The robot's nose cover has a dark corner on its right cheek, through which a side camera looks. Design the piece that fills that corner and holds the camera.

Datum: the upper rear corner, where the nose ends at two seams. The opening runs 94 mm forward along the top and is 95 mm deep. Its front edge slants back, so that 52 mm remain at the bottom; the lower front corner has R18. Top and rear are open to the seams, and neighbouring covers begin there.

The cheek is 3 mm ASA, curved to R760 in plan, and the piece lies flush with it. The camera's lens is 12 mm across, 36 mm forward and 26 mm down, square to the surface. Its 20 mm square body beds against the back, and the lens reaches 9.3 mm ahead of that body. It sees 190°, so it must stand proud. The camera weighs 25 g. Rain, sun; 100 a year.

The camera's lens sets the thickness. It reaches 9.3 mm ahead of its body, so a 7 mm insert lets it stand about 2 mm proud and see all that lies beside the surface. It doesn't clear the whole 190°: downward, a ray 5° behind the lens's plane meets the cheek 25 mm below the lens, so the edge of the picture shows the robot's own side.

The piece follows a curved cheek outside and has a step behind, so it is sintered in PA12 and needs no tool. It is bonded in from behind.

The visible face is 0.6 mm smaller than the opening all round. Behind the 3 mm skin a rim, 3.9 mm thick, laps the cheek by about 7 mm along the bottom and the slanted front, with 0.1 mm for glue. Along the top and rear there is no skin to lap, so the rim stops 1.5 mm short of the seams and stays clear of the neighbouring covers.

The lens passes a 12.3 mm hole square to the curve. The lower rear corner of the face is square, as the opening is there, so that the 0.6 mm gap runs on to the seam. Rounded to R13.4, it would leave a three-cornered pocket open, 14 mm long on the bottom edge and on the seam, 6 mm from its corner to the face and 3 mm deep.

The part in OpenSCAD (millimetres):

```openscad
/* Right insert, placed as on the robot: x = 0 is the robot's middle, its nose points to -y, its right is -x, and z is the height above the ground.
The upper rear corner of the opening, from which the brief measures, lies at y = -156, z = 526. The piece is built for the left cheek and mirrored at the end. */

$fn = 96;

HALF = 274;
WALL = 3;
CHEEK_Y = -145;
CHEEK_R = 760;
BELT_Z = 526;
FLANK_SEAM = -156;
HOOD_SEAM = -250;
GLUE = 0.1;
LENS_D = 12;
SEAT_PLAY = 0.3;
INSERT = [[FLANK_SEAM, BELT_Z], [HOOD_SEAM, BELT_Z], [-208, 431, 18], [FLANK_SEAM, 431]];  // square at the seam, like the opening
INSERT_T = 7;
SIDE_CAMERA = [-192, 500];

LAP = [
    [INSERT[0].x - 1.5, INSERT[0].y - 1.5],
    [INSERT[1].x - 7, INSERT[0].y - 1.5],
    [INSERT[2].x - 5, INSERT[2].y - 7, 20],
    [INSERT[0].x - 1.5, INSERT[2].y - 7]
];

// The arc that rounds corner p between its neighbours a and c, counterclockwise.
function rounded(a, p, c, steps = 24) =
    let (
        r = p[2],
        start = atan2(p.y - a.y, p.x - a.x) - 90,
        end = atan2(c.y - p.y, c.x - p.x) - 90,
        m = [cos(start), sin(start)],
        n = [cos(end), sin(end)],
        centre = [p.x, p.y] - (m + n) * r / (1 + m * n)
    )
    [for (i = [0:steps])
        let (t = start + (end - start) * i / steps)
        centre + r * [cos(t), sin(t)]];

// An outline through [x, y] corners; a third number rounds that corner.
module shape(points) {
    count = len(points);
    polygon([for (k = [0:count - 1])
        let (p = points[k])
        each (len(p) > 2
            ? rounded(points[(k + count - 1) % count], p, points[(k + 1) % count])
            : [p])]);
}

// Extrudes an outline along x (drawn in y, z).
module prism(start, end) {
    translate([start, 0, 0])
        rotate([90, 0, 90])
            linear_extrude(end - start)
                children();
}

// The body behind the left cheek, or the room inside a wall of that thickness.
module skin(inset = 0) {
    r = CHEEK_R - inset;
    steps = 40;
    translate([HALF - CHEEK_R, CHEEK_Y, 400])
        linear_extrude(150)
            polygon(concat(
                [[0, 0]],
                [for (i = [0:steps])
                    let (t = -10 + 10 * i / steps)
                    r * [cos(t), sin(t)]]
            ));
}

// Places its children on the left cheek, with x as the way out.
module on_cheek(y, z, inset) {
    translate([HALF - CHEEK_R, CHEEK_Y, z])
        rotate([0, 0, asin((y - CHEEK_Y) / CHEEK_R)])
            translate([CHEEK_R - inset, 0, 0])
                children();
}

// A dark plug that fills an opening in the left cheek, with a rim that is bonded behind it.
module cheek_inlay(outline, lap) {
    difference() {
        union() {
            intersection() {
                prism(200, 300) offset(delta = -0.6) shape(outline);
                skin();
            }
            intersection() {
                prism(200, 300) shape(lap);
                skin(WALL + GLUE);
            }
        }
        skin(INSERT_T);
    }
}

module left_insert() {
    difference() {
        cheek_inlay(INSERT, LAP);
        on_cheek(SIDE_CAMERA[0], SIDE_CAMERA[1], -1)
            rotate([0, -90, 0])
                cylinder(d = LENS_D + SEAT_PLAY, h = 10);
    }
}

mirror([1, 0, 0]) left_insert();
```
